- Closes the top of a robot's chest and carries its neck.
- Datum: middle of the lid's top face; x sideways, y backward, z up.
- Side walls: flanges below at z = -1.52, with captive M3 nuts at x = ±71.5, y = ±40. The walls' outer faces are at x = ±78.5. The chest is 114 mm deep, and its front and back panels end at z = -2. The front panel's top edge has a notch, 60 mm wide at the top and 40 mm at its foot, z = -14.
- Neck: a servo on a 3.4 mm seat stands on top, held by M2 screws from below at x = ±15, y = -29 and 5.
- An inertial sensor board hangs underneath on M3 posts at x = -52 and -25, y = -46 and -26.
- The neck's lead passes at x = 0, y = 36, in a grommet for a 14 mm hole.
- Load: up to 2.7 N m about x from the neck.
- Must come off for service. Two a year.

The wall flanges and the neck seat are both level, so the lid can stay flat: one laser-cut plate, 157 x 117 mm with its tongue, and no folds. Without folds there is nothing to crack, and I can use the harder 6061-T6.

At 2.7 N m the two screw rows, 34 mm apart, push and pull with 79 N each. Taken as a 34 mm strip between the walls, less a screw hole, 1.52 mm sheet bears about 180 MPa at the neck screws. The yield is about 275 MPa.

Four clearance holes meet the nuts in the walls, so the lid lifts off with neck and sensor in place. The sensor's posts are pressed into 4.2 mm holes and need no screws from above. The front edge has a shallow tongue, 3 mm long. All corners are rounded to 2 mm.

The part in FreeCAD (millimetres):

```python
"""Lid."""

import FreeCAD as App
import Part
from FreeCAD import Vector

THIN = 1.52  # thickness of the sheet
CLEAR = {2: 2.2, 2.5: 2.7, 3: 3.2}  # clearance hole by thread
CLINCH_HOLE = 4.2  # self-clinching nuts and standoffs, M2.5 and M3
CORNER = 2
THROUGH = 250  # length of a cut that passes a whole piece
SMALL = {"row": 15, "holes": (2, -15, -32)}  # Dynamixel RX-28
CHEST_Y = 17
CHEST_HALF = 80
CHEST_DEPTH = 114
WALL_X = CHEST_HALF - THIN
PANEL_Y = CHEST_DEPTH / 2
FLANGE_NUT = 7
FLANGE_SCREWS = [(x * (WALL_X - FLANGE_NUT), y) for x in (-1, 1) for y in (-40, 40)]
SHIELD_NOTCH = (30, 20, -14)  # notch in the front panel's top edge: half widths at top and bottom, depth
LID_TONGUE = 3
GROMMET_HOLE = 14
LID_GROMMET = (0, 36)
INERTIAL_AT = (-41, -36)
INERTIAL_SCREWS = [(x, y) for x in (-11, 16) for y in (-10, 10)]
NECK_Y = -10


def both_sides(*corners):
    """The corners of a right half, followed by their mirror images."""
    return [*corners, *[(-x, y) for x, y in reversed(corners) if x]]


def side_spots(servo, which=(0, 1, 2), rows=(-1, 1)):
    return [(x * servo["row"], servo["holes"][k]) for x in rows for k in which]


def holes(spots, d, depth=THROUGH):
    """Cutters for holes right through the sheet."""
    return [Part.makeCylinder(d / 2, depth, Vector(x, y, -depth / 2)) for x, y in spots]


NECK_SCREWS = [(x, NECK_Y - CHEST_Y - y) for x, y in side_spots(SMALL, (0, 2))]
INERTIAL_POSTS = [(INERTIAL_AT[0] + x, INERTIAL_AT[1] + y) for x, y in INERTIAL_SCREWS]

wide = SHIELD_NOTCH[0]
corners = both_sides(
    (wide - LID_TONGUE * 2, -PANEL_Y - LID_TONGUE),
    (wide, -PANEL_Y),
    (WALL_X, -PANEL_Y),
    (WALL_X, PANEL_Y),
)
points = [Vector(x, y, 0) for x, y in corners]
lid = Part.Face(Part.makePolygon(points + points[:1])).extrude(Vector(0, 0, -THIN))

# the upright edges are the only ones centred at half the thickness
upright = [e for e in lid.Edges if abs(e.CenterOfMass.z + THIN / 2) < 1e-4]
lid = lid.makeFillet(CORNER, upright)

lid = lid.cut(
    holes(FLANGE_SCREWS, CLEAR[3])
    + holes(NECK_SCREWS, CLEAR[2])
    + holes(INERTIAL_POSTS, CLINCH_HOLE)
    + holes([LID_GROMMET], GROMMET_HOLE)
)

result = lid
Part.show(result)
```
